An oil buffer catches the moving parts of a circuit breaker at the end of each opening. This part carries the buffer on the front of the mechanism's side plate.

- The buffer stands upright, its axis 30 mm in front of the plate.
- Buffer case: 45 mm in diameter, with a 54 mm collar that rests on top of the part. Its M45 x 1.5 thread starts 45 mm below the collar. A ring nut, 57 mm across, clamps the case from below.
- Side plate: steel, 20 mm thick, flat here, and free to be drilled and tapped.
- Load: 53 MPa of oil on a 28 mm piston, or 33 kN, straight down on the collar at every opening, 10,000 times.
- The collar's height sets where the lever meets the buffer, so it must not creep, and must come back after the part has been removed.
- Quantity: 300 a year, in a dry cabinet.

The load hangs 30 mm off the plate, so the part must resist both a downward push and a tilt.

I use a solid block of S355, 92 x 62 x 50 mm, sawn from flat bar, then faced and bored on the mill. The 45.2 mm bore leaves the collar a seat of 686 mm², which carries 33 kN at 48 MPa. At 50 mm the block covers the start of the case's thread by 5 mm, so the ring nut can pull tight.

Four M10 screws run through from the front. The upper pair sits 40 mm above the lower edge, about which the block would tilt, and takes at most 33 x 30 / (2 x 40) = 12.4 kN each. Spacing them 70 mm apart leaves 6.9 mm of steel beside the bore.

The screws have 11 mm holes and cannot hold the height. Two 10 mm dowels do. Even without friction they see 33,000 / (2 x 78.5) = 210 MPa in shear, and they bring the block back to the same place.

The model, in FreeCAD:

```python
"""Buffer block. The buffer stands along z, with its axis through the origin; the collar's seat is z = 25, and the side plate's face is y = 30."""

import FreeCAD as App
import Part
from FreeCAD import Vector

Y = Vector(0, 1, 0)
Z = Vector(0, 0, 1)


def corners(w, h, about=(0, 0)):
    return [(about[0] + i * w / 2, about[1] + j * h / 2) for i in (-1, 1) for j in (-1, 1)]


SLIP = 0.2
CLEAR = {4: 4.5, 5: 5.5, 6: 6.6, 8: 9, 10: 11, 12: 13.5, 16: 18, 20: 22}
DRIVE_AT = 140
FRONT_FACE = -110
STOP_D = 10
BUFFER_THREAD = 45
BUFFER_BLOCK_W, BUFFER_BLOCK_H, BUFFER_BLOCK_T, BUFFER_SCREWS, BUFFER_DOWELS = 92, 50, 62, corners(70, 30), [(-35, 0), (35, 0)]


def block(x0, x1, y0, y1, z0, z1):
    return Part.makeBox(x1 - x0, y1 - y0, z1 - z0, Vector(x0, y0, z0))


def bore(d, length, places=((0, 0, 0),), along=Z):
    return [Part.makeCylinder(d / 2, length, Vector(*p), along) for p in places]


def drill(d, depth, places=((0, 0, 0),), along=Z):
    """Blind holes that end in the drill's point."""
    tools = []
    for p in places:
        start = Vector(*p)
        hole = Part.makeCylinder(d / 2, depth, start, along)
        point = Part.makeCone(d / 2, 0, 0.3 * d, start + along * depth, along)
        tools.append(hole.fuse(point))
    return tools


x, back, z = BUFFER_BLOCK_W / 2, DRIVE_AT + FRONT_FACE, BUFFER_BLOCK_H / 2
part = block(-x, x, back - BUFFER_BLOCK_T, back, -z, z)
part = part.cut(bore(BUFFER_THREAD + SLIP, BUFFER_BLOCK_H, [(0, 0, -z)]))
part = part.cut(drill(STOP_D + SLIP / 4, 26, [(u, back, v) for u, v in BUFFER_DOWELS], -Y))
part = part.cut(bore(CLEAR[10], BUFFER_BLOCK_T, [(u, back, v) for u, v in BUFFER_SCREWS], -Y))

result = part.removeSplitter()
Part.show(result)
```
